Design the lower half of a drone's removable battery case, which hirers pull out by hand; 5,000 a year. It holds four stacked pouch cells, each 44 x 91 x 8.5 mm. Heights count from the bay's floor and lengths from its front wall. The bay is 55 mm wide and 106.4 mm long at height 32.6, where the lid begins, and each wall leans in 0.7° toward the floor. Catches in both side walls are centred 70.4 mm aft, 11.6 mm wide and 1.6 mm deep, with their holding faces at height 34.1. The lid leaves side windows 21.4 mm wide there, up to height 43. A blade socket, 20 x 6 mm with ears 26 mm apart and 5 mm above its base, and a nose of 17.4 x 5 mm that reaches 1 mm below it, sits 5.6 mm aft on the centreline and must be reached from below. The 344 g pack sees 3 g, or 10 N. Cells can burn if damaged.

Damaged cells call for a flame-retardant plastic, and the latches need one that bends, so I mould it in PC-ABS V0. The outside keeps 0.3 mm of play to the bay, with walls of 1.2 mm.

Each latch is a tongue 19 mm wide, 1.9 mm thick at its root and thinning upward. Its 8 mm hook overlaps the catch by about 1 mm. Some 5.4 N on the pad, 25 mm above the root, frees it at 5.4 x 25 / 11.4 = 12 MPa. The hook's flat top takes the 10 N without camming out.

Behind each tongue the cell box steps in to a wall of 1 to 1.4 mm, which stands 0.63 mm from the cells at the lid and 0.33 mm at the floor. That wall, carried on upward by the lid, stops the tongue at about 5°, so nobody can bend it further. Two bosses carry the socket over a 17.6 x 5.2 mm opening, and a rib 14 mm high keeps it apart from the cells.

The tray draws downward; a slide each side forms the gap between hook and pad.

The model, in build123d:

```python
"""Battery tray. The bay's floor lies at z = 35.4 and its front wall at y = -32.9; y runs aft, and x to the left from the centreline."""

import math
from build123d import *

SIDES = (1, -1)
WALL, DRAFT = 1.2, 1.0
PILOT = 1.6
BOSS_D = 4.0
HALF = 34
BAY_HALF, BAY_Y, BAY_FLOOR_Z, BAY_DRAFT, BAY_PLAY = 27.5, (-32.9, 73.5), 35.4, 0.7, 0.3
PLUG_Y = -27.3
PACK_SEAM_Z = 68
LATCH_Y = (28, 47)
LATCH_ROOT_Z = 50
LATCH_TOP_Z = 78
HOOK_Z = 69.2
HOOK_OUT = 1.3
HOOK_W = 8
LATCH_ROOT_T, LATCH_TAPER, LATCH_PAD, SHELF_T, BOX_X, BOX_T = 1.9, 2.3, 1.3, 2, 23.65, 1
FINGER_GROOVE = (72.6, 74.6)
SOCKET_EAR_X = 13
SOCKET_EAR_Z = 5
GUARD_H = 14
SUBTRACT, INTERSECT = Mode.SUBTRACT, Mode.INTERSECT


def slope(angle):
    return math.tan(math.radians(angle))


def both(point):
    return [(s * point[0], *point[1:]) for s in SIDES]


def symmetric(half):
    """A whole outline from its +x half."""
    return [*half, *((-x, y) for x, y in reversed(half))]


def oblong(half, y0, y1):
    return symmetric([(half, y0), (half, y1)])


def shrunk(points, by):
    """An anticlockwise outline with every side moved inward."""
    out = []
    for a, b, c in zip([points[-1], *points], points, [*points[1:], points[0]]):
        m, n = (Vector(p[1] - q[1], q[0] - p[0]).normalized() for p, q in ((a, b), (b, c)))
        corner = Vector(*b) + (m + n) * (by / (1 + m.dot(n)))
        out.append((corner.X, corner.Y))
    return out


def outline(points, radius=0):
    face = Face(Wire.make_polygon([(x, y, 0) for x, y in points]))
    face = face if face.normal_at().Z > 0 else Face(Wire.make_polygon([(x, y, 0) for x, y in reversed(points)]))
    return face.fillet_2d(radius, face.vertices()) if radius else face


def drafted(points, z0, z1, draft=DRAFT, radius=0, inset=0):
    """A prism that has this outline at z0, less the inset, and narrows toward z1."""
    radius = radius and max(radius, abs(z1 - z0) * slope(draft) + 0.2)
    prism = Solid.extrude(outline(shrunk(points, inset), radius).moved(Pos(0, 0, z0)), (0, 0, z1 - z0))
    sides = [f for f in prism.faces() if abs(f.normal_at().Z) < 0.5]
    return prism.draft(sides, Plane((0, 0, z0), z_dir=(0, 0, z1 - z0)), draft)


def flared(points, z0, z1, draft=DRAFT, radius=0, inset=0):
    """A prism that has this outline at z0 and widens toward z1."""
    return drafted(points, z0, z1, -draft, radius, inset)


def lengthwise(points, y0, y1, radius=0):
    """An outline in x and z, drawn from y0 to y1."""
    return Solid.extrude(Plane.XZ.offset(-y0) * outline(points, radius), (0, y1 - y0, 0))


def block(x0, x1, y0, y1, z0, z1):
    return Solid.make_box(abs(x1 - x0), abs(y1 - y0), abs(z1 - z0), Plane((min(x0, x1), min(y0, y1), min(z0, z1))))


def peg(x, y, z0, z1, d, draft=DRAFT):
    """A boss or cored hole of diameter d at z0 that widens toward z1."""
    place, high = Plane((x, y, z0), z_dir=(0, 0, z1 - z0)), abs(z1 - z0)
    return Solid.make_cone(d / 2, d / 2 + high * slope(draft), high, place) if draft else Solid.make_cylinder(d / 2, high, place)


def pilot(x, y, mouth_z, end_z, d=PILOT):
    """The cored hole for a thread-forming screw."""
    return peg(x, y, mouth_z, end_z, d + 0.1, -0.6)


def paired(shapes):
    return [*shapes, *(shape.mirror(Plane.YZ) for shape in shapes)]


BAY = oblong(BAY_HALF, *BAY_Y)
TRAY_Z = BAY_FLOOR_Z + 0.02


def latch_recess(wall=0):
    """The left side of the cell box steps in behind the latch; with a wall, as seen from the cells."""
    plan = [(BOX_X - wall, LATCH_Y[0] - 1.2 - wall), (HALF, LATCH_Y[0] - 1.2 - wall), (HALF, LATCH_Y[1] + 1.2 + wall), (BOX_X - wall, LATCH_Y[1] + 1.2 + wall)]
    if wall:
        return flared(plan, PACK_SEAM_Z + 2, TRAY_Z - 1, 0.55)
    return flared(plan, LATCH_ROOT_Z - SHELF_T, TRAY_Z - 1, 0.55, inset=0.05)


def latch_pocket():
    """The room between the left latch and the cell box."""
    return drafted([(BOX_X, LATCH_Y[0] - 1.2), (HALF, LATCH_Y[0] - 1.2), (HALF, LATCH_Y[1] + 1.2), (BOX_X, LATCH_Y[1] + 1.2)], PACK_SEAM_Z, LATCH_ROOT_Z, 0.55)


def tray_body(inset=0):
    rise = 2 if inset else 0
    with BuildPart() as body:
        add(drafted(BAY, PACK_SEAM_Z + rise, TRAY_Z + inset, BAY_DRAFT, 2.6 - inset * 0.9, BAY_PLAY + inset - rise * slope(BAY_DRAFT)))
        add(paired([latch_recess(BOX_T * inset / WALL)]), mode=SUBTRACT)
    return body.part


def latch():
    """The left tongue with its hook, and the pad whose lower edge lifts the pack."""
    out, y = BAY_HALF - BAY_PLAY, sum(LATCH_Y) / 2
    foot = out - (PACK_SEAM_Z - LATCH_ROOT_Z) * slope(BAY_DRAFT)
    back = foot - LATCH_ROOT_T + (LATCH_TOP_Z - LATCH_ROOT_Z) * slope(LATCH_TAPER)
    face = [(foot, LATCH_ROOT_Z), (out, PACK_SEAM_Z), (out, FINGER_GROOVE[1]), (out + LATCH_PAD, FINGER_GROOVE[1]), (out + LATCH_PAD, FINGER_GROOVE[1] + 1), (out + 0.3, LATCH_TOP_Z)]
    with BuildPart() as tongue:
        add(lengthwise([*face, (back, LATCH_TOP_Z), (foot - LATCH_ROOT_T, LATCH_ROOT_Z)], *LATCH_Y))
        add(drafted(oblong(HALF, *LATCH_Y), LATCH_ROOT_Z, LATCH_TOP_Z, 0.55), mode=INTERSECT)
        add(lengthwise([(out - 0.6, HOOK_Z - 4.6), (out + HOOK_OUT, PACK_SEAM_Z), (out + HOOK_OUT, HOOK_Z), (out - 0.6, HOOK_Z)], y - HOOK_W / 2, y + HOOK_W / 2))
        add(block(out - 0.4, out + 1, LATCH_Y[0] + 1.5, LATCH_Y[1] - 1.5, *FINGER_GROOVE), mode=SUBTRACT)
    return tongue.part


SOCKET_Z, SOCKET_SCREWS = TRAY_Z + WALL, both((SOCKET_EAR_X, PLUG_Y))

with BuildPart() as tray:
    add(tray_body())
    add([tray_body(WALL), *paired([latch_pocket()])], mode=SUBTRACT)
    add(paired([latch()]))
    # The socket's bosses and opening, and the rib that guards the cells from it
    add([peg(x, y, SOCKET_Z + SOCKET_EAR_Z, SOCKET_Z - 0.2, BOSS_D) for x, y in SOCKET_SCREWS])
    add([pilot(x, y, SOCKET_Z + SOCKET_EAR_Z, SOCKET_Z) for x, y in SOCKET_SCREWS], mode=SUBTRACT)
    add(drafted(oblong(9.5, PLUG_Y + 3.2, PLUG_Y + 4.5), SOCKET_Z - 0.2, SOCKET_Z + GUARD_H, 0.6))
    add(block(-8.8, 8.8, PLUG_Y - 2.6, PLUG_Y + 2.6, TRAY_Z - 1, TRAY_Z + 2), mode=SUBTRACT)

result = tray.part
```
